- A vehicle's end rests on a swaying bogie through two of these pins, one at each side. Each joins the frame to a spherical bearing in the bogie's arm.
- Distances run inward from the frame's outer face, shims included:
  - clearance hole Ø37, from 2 to 12 mm
  - steel block with a bore of Ø35, from 12 to 52 mm
  - bearing's inner ring, bore Ø30, from 55 to 77 mm
- The pin goes in from outside, and must come out again for service. With the vehicle's shell on, there is 30 mm of room outside the face.
- Radial load 12 kN at the bearing's middle, in a sideways stop with full payload. Sway is 2.5° each way, taken by the bearing.
- It also sets the bogie's place across the vehicle, with 0.2 mm of play a side, against 1.5 kN.
- Dusty halls. 400 a year.

The pin overhangs its block to reach the bearing, so bending sizes it. The weakest section is the Ø30 journal at its shoulder, 11.2 mm from the load: 12 kN × 11.2 mm / 2,650 mm³ gives 51 MPa. 42CrMo4 carries that easily and resists wear in the bore.

It is turned in one piece:

- **Seat, Ø34.97:** a close sliding fit in the 35 mm bore, so the pin can be pulled.
- **Shoulder, 54.8 mm from the flange:** it stands 0.2 mm off the bearing's ring and takes the side load.
- **Journal, Ø29.98:** it ends at 80 mm, 3 mm past the ring, so the ring is supported over its full width.
- **Flange, Ø70 × 8:** it stops the pin at the shimmed face. Four M6 screws on a 54 mm circle pass through it into the block, outside the clearance hole.

Chamfers at tip and shoulder lead it in.

To come out, the pin needs its whole length of 88 mm outside the face, so the shell comes off first. The flange's screw holes are plain and give nothing to pull by if the seat sticks, so its outer face has an M10 thread in its middle, 20 mm deep, for a slide hammer.

The model, in build123d:

```python
"""Pivot pin. Its shoulder takes the bogie's side load."""

from math import cos, radians, sin
from build123d import *

PLATE_T = 10
BEAM_W = 40
BEAM_IN = 275
BEAM_OUT = BEAM_IN + BEAM_W
END_PLAY = 0.2
LEAD_IN = 0.5
ARM_IN = 245
ARM_T = 25
ARM_OUT = ARM_IN + ARM_T
BALL_BORE = 30
BALL_W = 22
RACE_W = 18
BALL_Y = ARM_OUT - RACE_W / 2
PIVOT_SEAT = 35
PIVOT_FLANGE = 70
PIVOT_FLANGE_T = 8
PULL_THREAD = 20
SHIM_T = 2
PIVOT_FACE = BEAM_OUT + PLATE_T + SHIM_T


def ring(d, count, start=0):
    return [(d / 2 * cos(radians(start + 360 * k / count)), d / 2 * sin(radians(start + 360 * k / count))) for k in range(count)]


CLEAR = {3: 3.4, 4: 4.5, 5: 5.5, 6: 6.6, 8: 9, 10: 11, 12: 13.5, 16: 17}
PITCH = {3: 0.5, 4: 0.7, 5: 0.8, 6: 1, 8: 1.25, 10: 1.5, 12: 1.75, 16: 2}
PIVOT_SCREWS = ring(54, 4, 45)
FOOT = (Align.CENTER, Align.CENTER, Align.MIN)


def rod(d, z0, z1, mode=Mode.ADD):
    with Locations((0, 0, z0)):
        Cylinder(d / 2, z1 - z0, align=FOOT, mode=mode)


def bore(d, z0, z1):
    rod(d, z0, z1, Mode.SUBTRACT)


def turn(*profile, mode=Mode.ADD):
    """Revolves a profile of (diameter, z) about Z."""
    with BuildPart() as tool:
        with BuildSketch(Plane.XZ):
            Polygon(*[(d / 2, z) for d, z in profile], align=None)
        revolve(axis=Axis.Z)
    add(tool.part, mode=mode)


def tapped(size, mouth, floor):
    """A blind thread with its pilot hole and the drill's point."""
    way, core = (1 if floor > mouth else -1), size - PITCH[size]
    end = floor + way * 3 * PITCH[size]
    turn((0, mouth), (size, mouth), (size, floor), (core, floor), (core, end), (0, end + way * 0.3 * core), mode=Mode.SUBTRACT)


def pivot_pin_profile():
    d, seat_d = BALL_BORE - 0.02, PIVOT_SEAT - 0.03
    shoulder, tip = PIVOT_FACE - BALL_Y - BALL_W / 2 - END_PLAY, PIVOT_FACE - ARM_IN - 2
    return [(PIVOT_FLANGE, -PIVOT_FLANGE_T), (PIVOT_FLANGE, 0), (seat_d, 0), (seat_d, shoulder - LEAD_IN), (seat_d - 2 * LEAD_IN, shoulder), (d, shoulder),
            (d, tip - 1), (d - 2, tip)]


profile = pivot_pin_profile()
with BuildPart() as part:
    turn((0, profile[0][1]), *profile, (0, profile[-1][1]))
    with Locations(*PIVOT_SCREWS):
        bore(CLEAR[6], -PIVOT_FLANGE_T, 0)
    tapped(10, -PIVOT_FLANGE_T, PULL_THREAD - PIVOT_FLANGE_T)  # for a slide hammer

result = part.part
```
